- Holds the pelvis of an exoskeleton's pilot, who feels nothing there. He is 350 mm across the hips; 8 mm of foam lines its sides from z 66 to 132, and its back from z 20 to 190.
- Datum: middle of the hip axis; x sideways, y forward, z up.
- Behind it stands the backplate, front face at y −164, with M6 threads at x ±30, z 50 and 140.
- Two alloy hoops, 40 mm high, centred at z 104 and 6 mm thick at the back, pass between plate and corset. They are bonded round its sides and bear the trunk's 200 N sideways push.
- The hoops' screws are driven from inside at x ±34.5 and ±92.5, z 104. Belt rivets sit at y −30, z 92 and 116, with 7 mm heads on the inside.
- The thighs bend up to 104° forward; the front is closed by a belt.
- One a year, fitted to one person.

The hoops take the force, so this shell only has to spread it over the foam. It is laser-sintered in PA12 with a 3 mm wall, as one shell for one body needs no mould.

In plan it is a rounded box, 372 mm wide outside with 110 mm corners. That leaves 350 mm between the pads.

The back reaches from z −67 to 200. The foam of the brief leaves it bare for 87 mm at the bottom, and its flanks bare above z 132 and below z 66. That is a hazard, as the pilot wouldn't feel a hard, square edge rub him sore. So the whole rim is filed round by 1 mm, inside and outside, once the shell is sintered, and its two points at x ±181, z 23 by 4 mm. It is then sanded until a nylon stocking drawn along it doesn't catch. The program leaves the rim square for the file, as one shell a year is soon done by hand. The pad's designer is asked to cut the 8 mm foam to reach every edge and fold over it, 10 mm down the outside. Out there it must be thinned to 3 mm, as the gap to the backplate is 6 mm and that under the belt 4 mm. Until the pad is cut so, the corset mustn't be worn. The lower edge must still be checked on the pilot, by looking at his skin. The wings narrow to 74 mm at their ends, 8 mm behind the hip axis, and their lower edge there is at z 62, above the bending thighs. The bottom edge also rises toward the sides.

Two bars, 22 mm high, hold the shell 6 mm off the backplate. The gap of 68 mm between them lets the hoops through. The M6 screws go through the bars and are countersunk. Holes of 9 and 8 mm take the hoop screws' heads and the rivet heads, so nothing hard stands out under the foam.

CAD program (CadQuery, mm):

```python
"""Corset."""

import math
import cadquery as cq

BEAM_Y = -203
CLEAR = {2.5: 2.9, 3: 3.4, 4: 4.5, 5: 5.5, 6: 6.6, 8: 9, 10: 11}
SUNK_HEAD = 2.24  # ISO 10642, times d
RIVET_HEAD = (7, 2.4)
RIVET_PITCH = 24
BACK_T = 14
BEAM_W = 46
BEAM_GAP = 2
FORK = BEAM_W + 2 * BEAM_GAP
BACK_Y = BEAM_Y + FORK / 2  # rear face of the backplate
FRONT_Y = BACK_Y + BACK_T
CORSET_SCREWS = [(x, z) for x in (-30, 30) for z in (50, 140)]
CORSET_HALF, CORSET_R, CORSET_Y, CORSET_WALL = 186, 110, (-158, 100), 3
WAIST_HOOP_SCREWS = (34.5, 92.5)
BELT_STRAP_Z = 104
BELT_RIVETS_Y = -30


def outline(plane, corners):
    """A polygon through (x, y) or (x, y, corner radius); the last corner is sharp."""
    spots = [cq.Vector(c[0], c[1]) for c in corners]
    sketch = plane.moveTo(*corners[-1][:2])
    for k, corner in enumerate(corners):
        here = spots[k]
        if len(corner) < 3:
            sketch = sketch.lineTo(here.x, here.y)
            continue
        r = corner[2]
        back = (spots[k - 1] - here).normalized()
        on = (spots[(k + 1) % len(spots)] - here).normalized()
        half = math.acos(back.dot(on)) / 2
        reach = r / math.tan(half)
        start, end = here + back * reach, here + on * reach
        middle = here + (back + on).normalized() * (r / math.sin(half) - r)
        sketch = sketch.lineTo(start.x, start.y).threePointArc((middle.x, middle.y), (end.x, end.y))
    return sketch.close()


def waist(half, rear, front, r):
    return (
        cq.Workplane("XY", origin=(0, (rear + front) / 2, -70))
        .rect(2 * half, front - rear)
        .extrude(280)
        .edges("|Z")
        .fillet(r)
    )


def make_corset():
    """Its rim is drawn square; after sintering it is filed round by 1 mm, and by 4 mm at the points where the two outlines cross."""
    rear, front = CORSET_Y
    corset = waist(CORSET_HALF, rear, front, CORSET_R)

    # it stands on two bars, and the hoops pass between them
    bars = (
        cq.Workplane("XZ", origin=(0, rear + 1, 0))
        .pushPoints([(0, z) for x, z in CORSET_SCREWS[:2]])
        .rect(88, 22)
        .extrude(rear + 1 - FRONT_Y)
        .edges("|Y")
        .fillet(10)
    )
    corset = corset.union(bars).cut(
        waist(CORSET_HALF - CORSET_WALL, rear + CORSET_WALL, front - CORSET_WALL, CORSET_R - CORSET_WALL)
    )

    side = outline(
        cq.Workplane("YZ"),
        [(-170, -70), (-130, -70), (-60, 58, 60), (-8, 62, 12), (-8, 136, 12), (-34, 136, 20), (-72, 200, 24), (-170, 200)],
    ).extrude(200, both=True)
    back = outline(
        cq.Workplane("XZ", origin=(0, 100, 0)),
        [(-200, 40), (-100, -52, 150), (0, -72, 250), (100, -52, 150), (200, 40), (200, 220), (-200, 220)],
    ).extrude(280)
    corset = corset.intersect(side).intersect(back)

    corset = (
        corset.copyWorkplane(cq.Workplane("ZX", origin=(0, rear + CORSET_WALL, 0)))
        .pushPoints([(z, x) for x, z in CORSET_SCREWS])
        .cskHole(CLEAR[6], SUNK_HEAD * 6, 90, depth=15)
    )

    # for the heads of the hoops' screws
    hoop_holes = (
        cq.Workplane("XZ", origin=(0, -140, 0))
        .pushPoints([(way * x, BELT_STRAP_Z) for x in WAIST_HOOP_SCREWS for way in (1, -1)])
        .circle(9 / 2)
        .extrude(30)
    )
    rivet_holes = (
        cq.Workplane("YZ")
        .pushPoints([(BELT_RIVETS_Y, BELT_STRAP_Z + way * RIVET_PITCH / 2) for way in (1, -1)])
        .circle((RIVET_HEAD[0] + 1) / 2)
        .extrude(200, both=True)
    )
    return corset.cut(hoop_holes).cut(rivet_holes)


result = make_corset()
```
